If a robot's lift loses its hold, 11.4 kg of shaft and load fall 302 mm, and this ring must catch them. It is glued to the flat end of a fixed sleeve, 48 mm across with a 33 mm seal in its middle whose lip rises 2 mm, round a 25 mm shaft; a Ø47 steel collar on the shaft stops 12 mm above that end in normal work and must not touch. Splashed water collects inside the ring and has to run off before it covers the lip. 800 pieces a year.

The fall brings 11.4 x 9.81 x 0.302 = 34 J. With 12 mm between sleeve and collar, a ring 10 mm high leaves 2 mm of air in normal work.

Urethane takes far more energy for its size than soft rubber. The ring is Ø46 outside, just inside the collar and the sleeve's end, and Ø34 inside, clear of the seal. That gives 754 mm². If it gives half its height, the mean force is 34/0.005 = 6.8 kN, or 9 MPa. The real squeeze must be tested with a dropped load.

Both diameters are those of a tube, so the part is sawn to length with no mould. One notch, 10 mm wide and 4 mm high, is cut through the wall at its foot, open to the sleeve's end. A 3 mm hole with its lower edge 1 mm above the sleeve could let water cover the lip, whose top is only 1 mm higher: at such a hole surface tension can hold back up to 4 x 0.072/(9810 x 0.003) = 0.0098 m, or 9.8 mm of water. The notch alone is not enough: it leads into the neck of the cover round the ring, whose own drain is a 4 mm hole level with the sleeve's end, and that can hold back 4 x 0.072/(9810 x 0.004) = 0.0073 m, or 7.3 mm. So a 2 mm wicking cord of polyester starts on the sleeve's end inside the ring and runs out through the notch and the cover's drain, which face the same way, to hang 20 mm below them, where it draws the water off. Its inner tip is glued to the foot of the ring's bore, beside the notch, which leaves (34 - 25)/2 - 2 = 2.5 mm to the shaft. A wire hook draws its other end out through the drain once the cover is on; before the cover is lifted, that end is pushed back in. A trial with water must show that the lip stays clear. The model below is of the ring alone, and lacks the cord. The notch takes 60 of the 754 mm² at the ring's foot, where the mean pressure rises to 9.8 MPa.

The model, in OpenSCAD:

```openscad
// Upper bumper.

$fn = 96;
eps = 0.01;

// urethane; takes the 34 J of a full load that falls through the stroke
bumper_d = 46;
bumper_bore = 34;
bumper_high = 10;
bumper_notch = [10, 4];  // wide and high

module disc(d, z0, z1) {
    translate([0, 0, min(z0, z1)])
        cylinder(d = d, h = abs(z1 - z0));
}

difference() {
    disc(bumper_d, 0, bumper_high);
    disc(bumper_bore, -eps, bumper_high + eps);
    // the way out for water and the wicking cord
    translate([0, -bumper_notch[0] / 2, -eps])
        cube([bumper_d, bumper_notch[0], bumper_notch[1] + eps]);
}
```
